- The knob on a lantern's roof: ornament, and the only thing that holds the roof down.
- Datum: the roof's top face, at a 6.6 mm hole. An M6 steel stud stands 11.2 mm out of it.
- Under the roof, round the stud, lies a washer 30 mm across that backs the 2.3 mm plate.
- Rain stands on the flat roof; none may pass the hole.
- Turned on and off by hand.
- Room: 60 mm across and 65 mm high.
- Should look like turned ironwork, in black.
- Needed: 600 a year.

It has to be a nut, a seal and a handle. I turn it in one piece from free-cutting steel bar, which is quick to cut and never needs welding.

The foot is 34 mm across, so it presses the roof over the whole 30 mm washer and doesn't dish the plate. Its underside has a recess 13 mm across and 1.15 mm deep for a 10 x 1.5 mm O-ring. Steel meets steel with the ring squeezed by 0.35 mm, about a quarter, so it seals the hole however hard the knob is turned.

The M6 thread is 13 mm deep and the drill goes to 17, so the 11.2 mm stud can't bottom before the foot clamps. About 10 mm of thread engages.

Above the domed foot come a ring 25 mm across and a ball of 26.5 mm, which fills the fingers; the whole is 40 mm high. Creases have radii of 0.5 mm or more for the tool. The thread is masked from the powder coat.

The model, in CadQuery:

```python
"""Finial."""

import math
import cadquery as cq

FOOT_D, FOOT_RIM, FOOT_R = 34, 1.5, 12
FOOT_H, FOOT_TOP_D, RING_D, RING_H = 9.5, 16, 25, 4
BAND_D, LIP_H = 23.5, 1.2
BALL_D, BALL_Z, NECK_D, NECK_R = 26.5, 27, 11, 1.5
COVE_R, EDGE_R = 0.5, 0.5  # radii of creases and edges
FINIAL_M, FINIAL_TAP, FINIAL_DRILL = 6, 13, 17
ORING_SEAT_D = 13
ORING_SEAT_H = 1.15


def round_off(sketch, radius, *corners):
    """Fillets the sketch's vertices that are nearest to the given corners."""
    for c in corners:
        sketch.vertices(cq.selectors.NearestToPointSelector((*c, 0))).fillet(radius).reset()


foot, band, ring, ball = FOOT_D / 2, BAND_D / 2, RING_D / 2, BALL_D / 2
waist, neck, top = FOOT_TOP_D / 2, NECK_D / 2, FOOT_H + RING_H
lip, neck_z = top - LIP_H, BALL_Z - math.sqrt(ball**2 - neck**2)

outline = (
    cq.Workplane("XY")
    .moveTo(0, 0)
    .lineTo(foot, 0)
    .lineTo(foot, FOOT_RIM)
    .radiusArc((waist, FOOT_H), -FOOT_R)
    .lineTo(band, FOOT_H + 1)
    .lineTo(band, lip - 0.5)
    .lineTo(ring, lip)
    .lineTo(ring, top)
    .lineTo(neck, neck_z)
    .threePointArc((ball, BALL_Z), (0, BALL_Z + ball))
    .close()
)
half = cq.Sketch().face(outline.val())
round_off(half, NECK_R, (neck, neck_z))
round_off(half, COVE_R, (waist, FOOT_H), (band, lip - 0.5))
round_off(half, EDGE_R, (band, FOOT_H + 1), (ring, lip), (ring, top))

finial = (
    cq.Workplane("XZ")
    .placeSketch(half)
    .revolve(360, (0, 0, 0), (0, 1, 0))
    .cut(cq.Workplane("XY").circle(FINIAL_M / 2).extrude(FINIAL_TAP))
    .cut(cq.Workplane("XY").circle((FINIAL_M - 1) / 2).extrude(FINIAL_DRILL))
    .cut(cq.Workplane("XY").circle(ORING_SEAT_D / 2).extrude(ORING_SEAT_H))
)

result = finial
```
